Three soccer robots a year need a seat for the servo that turns the head. It sits between two shoulder plates, and the head gets knocked.

Datum, in mm: turning axis; z=0 at the servo's lower face; y rearward.

- Servo: 21 wide, y=−10.5 to 30.5, 35 high. Below it: a 12 mm boss, a 6 mm pivot 5.65 long, and M2 threads at x=±8.5, y=−8.5 and 28.5. Its lead leaves forward, low down. The lead of the servo that tilts the head comes down in front of it too, at y=−13.7.
- Plates: inner faces y=−18.8 and 46, top edges z=28.75. 2 mm tapping screws at z=4.75 and 24.75: x=±17.5 in front, ±9 behind.
- Shoulder servos on both sides: faces x=±16.75 for y=−10.5 to 30.5. Their 6 mm pivots reach in to x=±11.1 at y=0, z=16.75; their leads leave at y=18, z=13.
- Load: 210 N from any side, 89 above the datum.

The blow makes 210 × 0.089 = 18.7 N·m at the servo's foot. Held by its screws alone, the servo would tip about its edge, 19 mm from the far pair, and pull each of those M2 screws with about 490 N. So I put it in a sleeve 28.75 mm deep that holds all four sides, with 0.25 mm of play and a chamfered mouth.

Left open, that play would let the screws take the blow first. The servo would lean 0.25 mm at the mouth before the sleeve bears, and that would lift the far screws by 19 × 0.25 / 28.75 = 0.17 mm. So I have the gap packed on all four sides with plastic shim, 0.25 mm or as measured with the servo standing in place. The strips are glued to the sleeve from z=21 to 28, above the pivot holes. In front there is one on each side of the channel, because the servo's lead slides down there as the servo goes in. Only then are the screws drawn tight. Shim that fits to 0.05 mm leaves a lift of 19 × 0.05 / 28 = 0.03 mm.

The side walls are 2.5 mm thick and end at x ±13.25, clear of the shoulder servos. Holes of 7 mm let their pivots in, and slots let their leads pass. A channel in front takes the neck's leads.

The floor is 2 mm thick, with a rib under each pair of screws that makes it 4 mm there. In front the mount widens to 42 mm for its plate screws.

These pockets cross from several sides, which suits powder printing in PA12. I estimate 30 MPa in the nylon at the full blow, to be proved by a drop test.

CAD program (build123d, mm):

```python
"""Neck mount. A deep sleeve between the walls of the shoulder box. It holds the pan servo on all four sides and, once its play is packed, relieves the floor of bending when the robot falls. The servo's lower face, z=0 in the brief, lies at z=147.25 here; x and y are the same."""

from build123d import *

CLEAR_M2 = 2.2
PILOT_2 = 1.6
LEAD_IN, PRINT_PLAY = 0.4, 0.25
SERVO_L, SERVO_W, NOSE = 41, 21, 10.5
SERVO_MID, TAIL = SERVO_L / 2 - NOSE, SERVO_L - NOSE
NECK_FACE = 17.5
CORNER_PITCH_L, CORNER_PITCH_W = 37, 17  # the servo's case holes, M2
CORNERS = [(SERVO_MID + i * CORNER_PITCH_L / 2, j * CORNER_PITCH_W / 2) for i in (-1, 1) for j in (-1, 1)]
BOSS_HOLE = 12.6
SEAT = 1.75
PIVOT_D = 6
SOCKETS = [(18, -3.8), (18, 3.8)]  # JST ZH, three pins
HORN_T = 4
YOKE_REACH = 26
NECK_SINK = 1
SHOULDER_TOP = 176
BOX_FRONT, BOX_BACK = -18.8, 46  # inside of the shoulder box
SHOULDER_Z = 164
FRAME_T = 2
MOUNT_X, MOUNT_BACK_X, MOUNT_Z, MOUNT_WALL, MOUNT_RIB = 17.5, 9, (152, 172), 2.5, 4
MOUNT_SCREWS, MOUNT_BACK_SCREWS = ([(i * x, z) for i in (-1, 1) for z in MOUNT_Z] for x in (MOUNT_X, MOUNT_BACK_X))
TILT_Z = 213
PAN_Z = TILT_Z - YOKE_REACH + NECK_SINK - HORN_T - SEAT - NECK_FACE


def across(axis, at):
    """The sketch plane square to an axis: its coordinates are (y, z), (x, z) or (x, y)."""
    return {"x": Plane.YZ.offset(at), "y": Plane.XZ.offset(-at), "z": Plane.XY.offset(at)}[axis]


AXES = {"x": Vector(1, 0, 0), "y": Vector(0, 1, 0), "z": Vector(0, 0, 1)}


def outline(corners, plane=Plane.XY):
    """A polygon through (u, v) or (u, v, radius) corners."""
    with BuildSketch(plane) as sketch:
        Polygon(*[c[:2] for c in corners], align=None)
        for u, v, *radius in corners:
            if radius and radius[0]:
                fillet(sketch.vertices().sort_by_distance((u, v, 0))[0], radius[0])
    return sketch.sketch


def box(u0, u1, v0, v1, radius=0):
    return [(u0, v0, radius), (u1, v0, radius), (u1, v1, radius), (u0, v1, radius)]


def pad(axis, start, end, corners, mode=Mode.ADD):
    extrude(outline(corners, across(axis, min(start, end))), abs(end - start), dir=AXES[axis], mode=mode)


def pocket(axis, start, end, corners):
    pad(axis, start, end, corners, Mode.SUBTRACT)


def bosses(axis, start, end, d, spots=((0, 0),), mode=Mode.ADD):
    with BuildSketch(across(axis, min(start, end))) as sketch:
        with Locations(*spots):
            Circle(d / 2)
    extrude(sketch.sketch, abs(end - start), dir=AXES[axis], mode=mode)


def holes(axis, start, end, d, spots=((0, 0),)):
    bosses(axis, start, end, d, spots, Mode.SUBTRACT)


seat, top = PAN_Z - NECK_FACE, SHOULDER_TOP
low, half, nose, tail = seat - FRAME_T, SERVO_W / 2 + PRINT_PLAY, -NOSE - PRINT_PLAY, TAIL + PRINT_PLAY
rib, outer, plug_y = seat - MOUNT_RIB, half + MOUNT_WALL, SOCKETS[0][0]
with BuildPart() as mount:
    pad("z", low, top, box(-outer, outer, BOX_FRONT, BOX_BACK))
    pad("y", BOX_FRONT, nose - PRINT_PLAY, box(-MOUNT_X - 3.5, MOUNT_X + 3.5, low, top, 2))
    for y, _ in CORNERS[::2]:  # a rib under each pair of screws
        pad("z", rib, low, box(-outer, outer, y - 3, y + 3))
    pocket("z", seat, top, box(-half, half, nose, tail, 1.5))  # its play is packed with glued shim just below the mouth
    with BuildSketch(Plane.XY.offset(top)) as mouth:
        with Locations((0, SERVO_MID)):
            RectangleRounded(2 * (half + LEAD_IN), tail - nose + 2 * LEAD_IN, 1.5 + LEAD_IN)
    extrude(mouth.sketch, -LEAD_IN, taper=45, mode=Mode.SUBTRACT)
    pocket("z", rib, top, box(-5.5, 5.5, BOX_FRONT + MOUNT_WALL, nose + 1, 1))  # for the neck servos' leads
    pocket("z", low, top, box(-6, 6, tail + 4, BOX_BACK - MOUNT_WALL, 2))
    holes("x", -outer, outer, PIVOT_D + 1, [(0, SHOULDER_Z)])  # for the shoulder servos' pivots
    pocket("x", -outer, outer, box(plug_y - 4, plug_y + 4, seat + 5, SHOULDER_Z - 1, 3))  # and for their leads
    holes("y", BOX_FRONT, BOX_FRONT + 6, PILOT_2, MOUNT_SCREWS)
    holes("y", BOX_BACK - 6, BOX_BACK, PILOT_2, MOUNT_BACK_SCREWS)
    holes("z", rib, seat, BOSS_HOLE)
    holes("z", rib, seat, CLEAR_M2, [(y, x) for x, y in CORNERS])

result = mount.part
```
